When a linear guide's carriage is off its rail, this part keeps one row of 2.381 mm balls from dropping out. On the rail it must touch neither rail nor balls.

Measured from the carriage's middle plane, all at one height:
- Ball centres at 6.2 mm, so their inner sides lie at 5.01 mm.
- Rail slot: 0.9 mm high, bottom at 4.2 mm.
- Steel body 32.4 mm long, with a 5 mm plastic cap on each end. The caps offer a support at 4.9 mm.
- Each cap's outer face has a bed 0.6 mm wide, running outward from there to 8.07 mm. Its floor is 0.5 mm deep, meets the support in a rounded corner of 0.5 mm radius, and from 7 mm outward dips at 45° over a like radius.
- A flat steel plate then covers the far end of the bed, from 6.6 mm outward, so nothing may stand proud.

It is fitted by hand, after the balls, and must spring into place. Greasy, up to 60 °C. Yearly need: 200,000.

Between balls and slot bottom there is 5.01 - 4.2 = 0.81 mm. A round wire of 0.5 mm, centred at 4.65 mm, leaves 0.11 mm to the balls and 0.2 mm to the rail. Above and below it has 0.2 mm as well.

Stainless spring steel 301 lets it flex into place and return straight. A wire former bends it from barb to barb in one plane, which keeps the tooling simple.

The straight run is 40.4 mm long and rests on the caps' supports. At each end it turns outward through 90° on a centre-line radius of 0.75 mm, one and a half wire diameters. The hook then lies flush with the cap's face. A 1.6 mm leg leads to a 45° bend and a 0.3 mm barb, which drops into the dip of the bed and stops the hook from sliding back toward the rail.

CAD program (build123d, mm):

```python
"""Retaining wire."""

from build123d import *

BODY_L = 32.4
CAP_T = 5
WIRE_D = 0.5
WIRE_X = 4.65
WIRE_BEND_R = 0.75
HOOK_LEG, BARB_ANGLE, BARB_L = 1.6, 45, 0.3
WIRE_REACH = CAP_T - WIRE_D / 2 - WIRE_BEND_R  # straight beyond the body


def wire_end(inside=0):
    """The wire's centre line from the body's end, or a line so far inside its bends: run, hook and barb."""
    with BuildLine() as line:
        run = Line((WIRE_X + inside, 0), (WIRE_X + inside, WIRE_REACH))
        heel = JernArc(run @ 1, run % 1, WIRE_BEND_R - inside, -90)
        leg = PolarLine(heel @ 1, HOOK_LEG, 0)
        bend = JernArc(leg @ 1, leg % 1, WIRE_BEND_R - inside, -BARB_ANGLE)
        PolarLine(bend @ 1, BARB_L, -BARB_ANGLE)
    return line.wire()


with BuildPart() as wire:
    with BuildLine() as path:
        add(Pos(Y=BODY_L / 2) * wire_end())
        mirror(about=Plane.XZ)
        Line((WIRE_X, -BODY_L / 2), (WIRE_X, BODY_L / 2))
    with BuildSketch(Plane(path.wire() @ 0, z_dir=path.wire() % 0)):
        Circle(WIRE_D / 2)
    sweep(path=path.wire())

result = wire.part
```
